Inside a robot's outer arm, nine thin-walled leads hang in a slack loop that flexes as the joints turn. The loop's far end has to be held still below a steel bracket.

Requirements, measured from the bracket's flat underside and the line through its two studs:
- The M4 studs are 26 mm apart and stand 9 mm proud.
- The leads form a 15 mm bundle, parallel to the studs' line. Its centre is 36 mm below the underside and 20 mm to one side of the line.
- A nylon cable tie, 4.8 mm wide and 1.3 mm thick, binds the bundle and must not slide.
- The leads weigh under 0.2 kg and see up to 5 g, so about 10 N in any direction.
- Nothing may cut the leads' insulation.
- 1,000 a year.

One bent sheet can reach from the studs to the bundle, so I laser-cut 3 mm DC01 steel and bend it once, to a 3 mm inside radius. The foot is 13 x 36 mm with two 4.5 mm holes. The leg is 16 mm wide and reaches 48 mm down, with its face 12.5 mm from the studs' line, so the 15 mm bundle lies against it with its centre at 20 mm.

Two windows, 4 x 6 mm, sit above and below the bundle's centre with a 9 mm bridge between them. The tie passes through both and round the bridge, so it cannot slide along the leg or off its end.

10 N at 36 mm on the 16 x 3 mm section gives 360 / 24 = 15 MPa, so the leg stays still. The bent part is tumbled to take the sharpness off every edge that a lead could rub on, then zinc plated.

The part in CadQuery (millimetres):

```python
"""Tie hanger. It hangs under the harness bracket, and holds the far end of the leads' loop.

Drawn upside down: z = 0 is the bracket's underside, and z runs down from it. The bundle's centre is at x = 0, the studs' line at x = -20.
"""

import cadquery as cq


def both_sides(*places):
    return [(x, side * y) for x, y in places for side in (1, -1)]


CLEAR = {3: 3.4, 4: 4.5, 5: 5.5, 6: 6.6, 8: 9}
STOUT = 3
FRAME_Z = 424
TIE_NECK = (9, 6)
LOOP_AT = (-72, -13, 388)
LOOP_D = 15
HANGER_FOOT, HANGER_HOLES, HANGER_LEG, HANGER_WINDOW = (-28, -15, 36), both_sides((-20, 13)), (16, 48), 4

HANGER_BEND_X = -LOOP_D / 2 - 2 * STOUT


def tie_foot(foot, holes):
    """The hanger's foot, short of the bend."""
    x0, x1, width = foot
    return (
        cq.Workplane("XY")
        .center((x0 + x1) / 2, 0)
        .rect(x1 - x0, width)
        .extrude(STOUT)
        .edges("|Z")
        .fillet(4)
        .cut(cq.Workplane("XY").pushPoints(holes).circle(CLEAR[4] / 2).extrude(STOUT))
    )


def tongue(start_x, bend_x, width, height):
    """Carries a foot on round its bend, into an upright tongue."""
    outer_x = bend_x + 2 * STOUT
    inner_x = bend_x + STOUT
    return (
        cq.Workplane("XZ")
        .moveTo(start_x, 0)
        .lineTo(bend_x, 0)
        .tangentArcPoint((outer_x, 2 * STOUT), relative=False)
        .lineTo(outer_x, height)
        .lineTo(inner_x, height)
        .lineTo(inner_x, 2 * STOUT)
        .tangentArcPoint((bend_x, STOUT), relative=False)
        .lineTo(start_x, STOUT)
        .close()
        .extrude(width / 2, both=True)
    )


def tongue_face(bundle):
    return cq.Plane(origin=(-bundle / 2, 0, 0), xDir=(0, 0, 1), normal=(-1, 0, 0))


HANGER_DROP = FRAME_Z - LOOP_AT[2]


def tie_windows(middle):
    """The two windows through which the tie passes the hanger's leg, which runs along x."""
    reach = (TIE_NECK[0] + HANGER_WINDOW) / 2
    return (
        cq.Workplane(tongue_face(LOOP_D))
        .pushPoints([(middle + side * reach, 0) for side in (1, -1)])
        .rect(HANGER_WINDOW, TIE_NECK[1])
        .extrude(STOUT)
        .edges("|X")
        .fillet(0.5)
    )


hanger = (
    tie_foot(HANGER_FOOT, HANGER_HOLES)
    .union(tongue(HANGER_FOOT[1], HANGER_BEND_X, *HANGER_LEG))
    .cut(tie_windows(HANGER_DROP))
)

result = hanger
```
